- A wooden ankle block stands on foam inside a prosthetic foot. This part goes between them and keeps the wood from sinking in.
- The wood's underside is a flat oval, 53 mm across and 61 mm along the foot.
- Measured from the oval's middle, firm foam lies under it from 20 mm ahead forward, and soft foam from 18 mm ahead back to the heel.
- A rubber skin is cured round the whole stack, and nothing in it may slide.
- The wood presses with 700 N on each step and 2,240 N at worst, and rocks forward and sideways.
- Yearly need: 16,000.

The lid has to spread the wood's edge load over foam and still bond to everything round it in one cure. Hard natural rubber does both.

It takes the outline of the wood, 53 × 61 mm. At the peak load the mean pressure on the foam is then 2,240 / 2,540 = 0.9 MPa. A larger plate would reach into the skin, which has to stretch beside it as the ankle tilts.

The thickness is 2 mm throughout, with square edges and no holes, so the lid is die cut from sheet and needs no mould. It bridges the gap between the two foams, so the wood rocks from the soft one on to the firm one over a continuous face.

The model, in CadQuery:

```python
"""Shell lid. Hard rubber under the wood, which keeps it from sinking into the sponge."""

import math
import cadquery as cq

STUB_BASE = (62, 70)  # outside of the skin round the wood, across and along the foot
STATIONS = [k * math.pi / 8 for k in range(16)]
SKIN = 4.5
SHELL = 2


def lid_outline():
    a, b = (size / 2 - SKIN for size in STUB_BASE)
    return [(-a * math.sin(t), b * math.cos(t)) for t in STATIONS]


ring = lid_outline()

result = (
    cq.Workplane("XY")
    .spline(ring, periodic=True, parameters=list(range(len(ring) + 1)), makeWire=True)
    .extrude(SHELL)
)
```
